A small greenhouse cart needs a fixed rear axle, 300 a year, that carries two free-running wheels and stays for good in two mild steel side plates, 2.7 mm thick, with inner faces 206 mm apart. Measured from the cart's middle, each bought wheel's bearing rings reach from 120 to 195 mm, with a bore of 20 mm and an inner ring 28 mm across; the wheel must come off for a puncture, and nothing may stand out beyond 205 mm. Reckon with 300 N on each wheel, three times that over bumps, in mud and spray.

Since the axle stays in mild steel plates, I weld it in, and choose S235 bar because it welds without trouble. The middle is 25 mm across and the ends are turned to 19.96 mm, so the bearings slide on and their inner rings stop against a 2.5 mm shoulder at 120 mm. Over bumps, the bending at that step is 900 N x 37.5 mm, or 34 N m, which gives 43 MPa.

A groove 1.3 mm wide at 196 mm takes a standard circlip, with 1 mm left for a shim that sets the end play. The wheel then comes off with one pair of pliers. The axle ends at 200 mm, with 1 mm chamfers to lead the bearings on. It is powder coated with the frame, its seats masked. Left bare in mud and spray, the seats would rust fast to the bearings, so they are coated with waterproof grease before the wheels go on, and again each time a wheel has been off.

The part in build123d (millimetres):

```python
"""Rear axle."""

from build123d import *

CLIP = {8: (7.6, 0.8, 3.2), 12: (11.5, 1, 3.3), 18: (17, 1.2, 3.9), 20: (19, 1.2, 4), 25: (23.9, 1.2, 4.4)}  # DIN 471: groove, thickness, lugs
SHIM = (20, 28, 1)
WHEEL_HUB = 75
TRACK = 315
HUB_IN, HUB_OUT, AXLE_END = (TRACK - WHEEL_HUB) / 2, (TRACK + WHEEL_HUB) / 2, 200
REAR_AXLE_D, WHEEL_FIT, WHEEL_CLIP = 25, 19.96, HUB_OUT + SHIM[2]  # shims under the circlips set the end play


def polygon(points, radius=0.0):
    face = Face(Wire.make_polygon([Vector(p) for p in points]))
    face = face if face.normal_at().Z > 0 else -face
    return face.fillet_2d(radius, face.vertices()) if radius else face


def stepped(start, outside, inside=(), edge=0.5):
    """Half the section of a turned piece, as (radius, z). Each step is (diameter, the z at which it ends); both ends are chamfered."""
    def side(steps, way):
        points = [p for (d, z), (_, before) in zip(steps, [(0, start), *steps]) for p in ((d / 2, before), (d / 2, z))]
        (r0, z0), (r1, z1) = points[0], points[-1]
        first = [(r0 - way * edge, z0), (r0, z0 + edge)] if r0 and edge else [(r0, z0)]
        last = [(r1, z1 - edge), (r1 - way * edge, z1)] if r1 and edge else [(r1, z1)]
        return first + points[1:-1] + last
    return side(outside, 1) + side(inside or [(0, outside[-1][1])], -1)[::-1]


def half(section):
    return Plane.XZ * polygon(section)


def clip_groove(d, shaft, face, side):
    """The two steps of a circlip's groove that lies beyond face, toward side."""
    low, high = sorted((face, face + side * (CLIP[d][1] + 0.1)))
    return [(shaft, low), (CLIP[d][0], high)]


REAR_AXLE_SECTION = stepped(-AXLE_END, [*clip_groove(20, WHEEL_FIT, -WHEEL_CLIP, -1), (WHEEL_FIT, -HUB_IN), (REAR_AXLE_D, HUB_IN), *clip_groove(20, WHEEL_FIT, WHEEL_CLIP, 1), (WHEEL_FIT, AXLE_END)], edge=1)

with BuildPart() as axle:
    revolve(half(REAR_AXLE_SECTION), Axis.Z)

result = axle.part
```
